Two small cameras look out of the robot's hull, one ahead and one back. I need one mount that suits both.

The hull has a 26 mm hole at each place, through 14 mm of metal in front and 10 mm at the rear. Its outer face is z = 0, with plus outward. In front, the room behind the hole ends 54 mm in from that face, and its roof is 16 mm above the hole's centre; with the deck off, it is open below. At the rear the controller stands in the camera's way, but it unscrews and slides forward. The camera is a plain cylinder, 19 mm across and 32 long, and comes in from inside. It must sit right behind a glass window 22 mm across and 2 thick. A fitter has to be able to change the camera from inside without disturbing the window or its seal.

There is no load beyond knocks. It sees rain, hosing and -10 to 50 °C, and stray light must not reach the lens from the mount. 80 a year.

Everything here is round, so the bezel is turned from 6061 bar. Black anodising keeps reflections off the lens.

The sleeve is 25.94 mm across, which leaves a thin, even gap for the adhesive that bonds and seals it in the 26 mm hole. A 29 mm flange, 1.5 thick, stops it on the hull's face.

The window lies in a 22.1 mm recess, 3 deep, on a ledge 1.5 mm wide. It ends up 1 mm below the flange's rim, which takes the knocks. Behind the ledge, a 19.1 mm bore guides the camera up to the glass.

The sleeve reaches 21 mm inward. To come out, the front camera then needs 21 + 32 = 53 mm, and the hull gives 54; a 24 mm sleeve would trap it by 2 mm. The M3 set screw sits at 17 mm, so its hole clears even the 14 mm wall by 1.5 mm. Slackening that screw leaves glass and bond alone.

The front bezel must be bonded in with its screw facing down, since the roof leaves only 3 mm above the sleeve, too little for a key.

The model, in OpenSCAD:

```openscad
// Camera bezel.

$fn = 96;

LEAD = 0.5;
SLIP = 0.06;
eps = 0.01;

BEZEL_D = 26;

// Drills down from z = 0, out of the material along +z
module hole(d, deep) {
    translate([0, 0, -deep])
        cylinder(d = d, h = deep + eps);
}

// Bonded into the hull, which seals it; holds a window and a 19 mm camera.
module camera_bezel() {
    r = BEZEL_D / 2 - SLIP / 2;
    difference() {
        // A longer sleeve would trap the front camera
        rotate_extrude()
            polygon([
                [9.55, -21],
                [r - LEAD, -21], [r, -21 + LEAD],
                [r, 0],
                [14.5, 0],
                [14.5, 1.5 - LEAD], [14.5 - LEAD, 1.5],
                [11.05, 1.5],
                [11.05, -1.5],
                [9.55, -1.5]
            ]);
        translate([r, 0, -17])
            rotate([0, 90, 0])
                hole(3, 5);
    }
}

camera_bezel();
```
